The camera lift of a sewer crawler is worked by a screw whose nut pushes this bar back and forth; the bar moves the lower ends of two links. Datum: the links' pin axis at mid-width; x across, z up.

The nut block is 28 wide and 22 long. It hangs on two pins with M10 threads at z = 22, and its foot, whose two edges along the screw are chamfered by 2 mm, is at z = 8.6. Each link turns on a bush of 14 mm bore, whose flange begins at x = ±65.9; the link ends at ±73. Outside it sits a guide arm with a 12 mm hexagon socket, 9.3 deep, from ±73.1, held by an M6 screw along the pin axis. The arms keep the bar from tilting. Switches below need an 8 x 3 magnet at x = 32.

Hoisting the crawler pulls the nut with 3.5 kN along the screw. Spray and sewage reach everything. One per crawler, 40 a year.

The pull acts 22 mm above the pins, so the bar is bent and twisted at once. The twist is 3.5 × 22 = 77 N m, half of it to each end.

I mill it in one piece from 6061-T6 plate, as joints would have to carry the same moment. The middle is 16 mm square. At each lug it is bent by 1.74 kN × 51 mm = 89 N m, which gives 130 MPa. The twist adds 38,300 / 852 = 45 MPa in shear; together they come to √(130² + 3 × 45²) = 150 MPa or so, against some 275 MPa at yield.

Two lugs, 10 mm thick and 28.6 mm apart, let the nut rock freely. They have M10 threads for its pins and 3.5 mm radii at the root.

Each end has a 14 mm journal for the link's bush, then a 12 mm hexagon, 9 mm long, which passes the twist to the arm. With the M6 thread inside, the hexagon sees about 38,300 / 318 = 120 MPa in shear, against some 160 MPa at yield. The magnet sits in a pocket underneath.

CAD program (CadQuery, mm):

```python
"""Crossbar. Each end has a journal for the inner link, and a hexagon that passes the moment of the nut's thrust to a slide arm."""

from math import cos, radians, tan
import cadquery as cq

PITCH = {2.5: 0.45, 3: 0.5, 4: 0.7, 5: 0.8, 6: 1, 8: 1.25, 10: 1.5, 12: 1.5, 20: 1.5, 32: 1.5}
FRAME_Z = 75
FRAME_H = 81
LID_T = 12
LID_Z = FRAME_Z + FRAME_H
DECK_Z = LID_Z + LID_T
LINK_T = 5
PIVOT_Z = 182
INNER_X = 68
BUSH_FLANGE = (14, 2)
FLOAT = 0.1
CROSSBAR = 16
CROSSBAR_X = INNER_X - FLOAT - BUSH_FLANGE[1]
NUT_W = 28
NUT_PIN_THREAD = 10
LUG_X, LUG_T, LUG_TOP, LUG_ROOT = NUT_W / 2 + 0.3, 10, 9, 3.5  # the nut rocks between two lugs
BAR_JOURNAL = 14
BAR_HEX = (12, 9)
SLIDE_ARM_X = INNER_X + LINK_T + FLOAT
CROSSBAR_END = SLIDE_ARM_X - FLOAT + BAR_HEX[1]
MAGNET = (8, 3)
MAGNET_X = 32
SCREW_UP = 36
SCREW_Z = DECK_Z + SCREW_UP
NUT_UP = SCREW_Z - PIVOT_Z
SIDES = (1, -1)


def tap(x, size, depth):
    """Blind thread along the x axis, inward from x; the tap drill goes on for two pitches and ends in its point."""
    core, end = size - PITCH[size], depth + 2 * PITCH[size]
    return (
        cq.Workplane("XY")
        .polyline([
            (x, 0),
            (x, size / 2),
            (x - depth, size / 2),
            (x - depth, core / 2),
            (x - end, core / 2),
            (x - end - core / 2 / tan(radians(70)), 0),
        ])
        .close()
        .revolve(360, (0, 0, 0), (1, 0, 0))
    )


lugs = (
    cq.Workplane("XY")
    .pushPoints([(s * (LUG_X + LUG_T / 2), 0) for s in SIDES])
    .box(LUG_T, CROSSBAR, NUT_UP + LUG_TOP, centered=(True, True, False))
)
bar = (
    cq.Workplane("XY")
    .box(2 * CROSSBAR_X, CROSSBAR, CROSSBAR)
    .union(lugs)
    .edges("|Y")
    .edges(cq.selectors.BoxSelector(
        (-CROSSBAR_X / 2, -1, CROSSBAR / 2 - 1), (CROSSBAR_X / 2, 1, CROSSBAR / 2 + 1)
    ))
    .fillet(LUG_ROOT)
)

journals = cq.Workplane("YZ").circle(BAR_JOURNAL / 2).extrude(CROSSBAR_END - BAR_HEX[1], both=True)
hexagons = cq.Workplane("YZ").polygon(6, BAR_HEX[0] / cos(radians(30))).extrude(CROSSBAR_END, both=True)
bar = bar.union(journals).union(hexagons)

thread = tap(CROSSBAR_END, 6, 18)
bar = bar.cut(thread).cut(thread.mirror("YZ"))

# M10 for the nut's pins
pins = (
    cq.Workplane("YZ", origin=(0, 0, NUT_UP))
    .circle(NUT_PIN_THREAD / 2)
    .extrude(LUG_X + LUG_T, both=True)
)
# for the limit switches' magnet
magnet = (
    cq.Workplane("XY", origin=(MAGNET_X, 0, -CROSSBAR / 2))
    .circle((MAGNET[0] + 0.1) / 2)
    .extrude(MAGNET[1])
)

result = bar.cut(pins).cut(magnet)
```
